We need the outrigger that carries one end of a brush mount on a panel-cleaning robot. It bridges from the robot's sheet-metal side wall, 2.3 mm thick, to a cap plate whose inner face is 118.9 mm further out. Wall and cap both have four 5.5 mm holes on a rectangle 45 mm along the robot by 59 mm high, centred on the outrigger's axis. The end of a track plate stands 33 mm from that axis on one side.

The brush hangs on a pivot on the same axis, 143 mm from the wall. At 2 g it brings 110 N downward and a twist of 19 N m about the axis. It works outdoors and gets wet. Each robot has four, so 480 a year.

The thin wall governs here, so I want the load spread over the full hole pattern. At the wall, 110 N × 143 mm = 15.7 N m. Over 59 mm and two screws that is 133 N each, and the twist adds about 128 N of shear per screw.

A box 64 by 76 mm surrounds the pattern and stays 1 mm clear of the track plate. Its walls are 2.5 mm, and each corner thickens into a boss round its screw port. Bending stress is below 1 MPa, so nothing is gained from thicker walls.

The section is constant and we use about 57 m a year, so it gets its own extrusion in 6063-T6. Each length is sawn, faced at both ends to 118.9 mm and tapped M5, 15 mm deep, in all four ports. Bosses formed in the section save welding on end flanges.

The part in CadQuery (millimetres):

```python
"""Wing, drawn standing on the robot's side wall: Z runs outward along its axis, X along the robot, and Y along its height."""

import cadquery as cq

PLATE_5 = 4.76
PLATE_6 = 6.35
PITCH = {3: 0.5, 4: 0.7, 5: 0.8, 6: 1, 8: 1.25}
TUB_Y = 120
SIDE_Y = 250
SIDE_FACE = SIDE_Y - PLATE_6
WING_L = 64
WING_H = 76
WING_WALL = 2.5
PORT_X = 22.5
PORT_Z = 29.5
WING_END = SIDE_FACE - PLATE_5
PORTS = [(i * PORT_X, j * PORT_Z) for i in (-1, 1) for j in (-1, 1)]


def upward(x, y, height, radius):
    """A centred bar with rounded upright edges, standing on z = 0."""
    return cq.Workplane("XY").rect(x, y).extrude(height).edges("|Z").fillet(radius)


def tap(d, depth, plane, points):
    """Blind threads, drilled three pitches deeper."""
    core, floor = (d - PITCH[d]) / 2, depth + 3 * PITCH[d]
    thread = (
        cq.Workplane("XZ")
        .polyline([(0, 0), (d / 2, 0), (d / 2, -depth), (core, -depth), (core, -floor), (0, -floor - 0.6 * core)])
        .close()
        .revolve(360, (0, 0), (0, 1))
        .val()
    )
    return cq.Workplane(plane).pushPoints(points).eachpoint(lambda loc: thread.moved(loc), useLocalCoordinates=True)


def wing_hollow(height):
    """The hollow of the extrusion, which leaves a boss round each screw port."""
    bx, bz = PORT_X - 5, PORT_Z - 5
    return (
        upward(WING_L - 2 * WING_WALL, 2 * bz, height, 1)
        .union(upward(2 * bx, WING_H - 2 * WING_WALL, height, 1))
        .edges("|Z")
        .edges(cq.selectors.BoxSelector((-bx - 0.5, -bz - 0.5, 0), (bx + 0.5, bz + 0.5, height)))
        .fillet(4)
    )


length = WING_END - TUB_Y
bottom = cq.Plane(origin=(0, 0, 0), xDir=(1, 0, 0), normal=(0, 0, -1))
top = cq.Plane(origin=(0, 0, length), xDir=(1, 0, 0), normal=(0, 0, 1))

wing = (
    upward(WING_L, WING_H, length, 4)
    .cut(wing_hollow(length))
    .cut(tap(5, 15, bottom, PORTS))
    .cut(tap(5, 15, top, PORTS))
)

result = wing
```
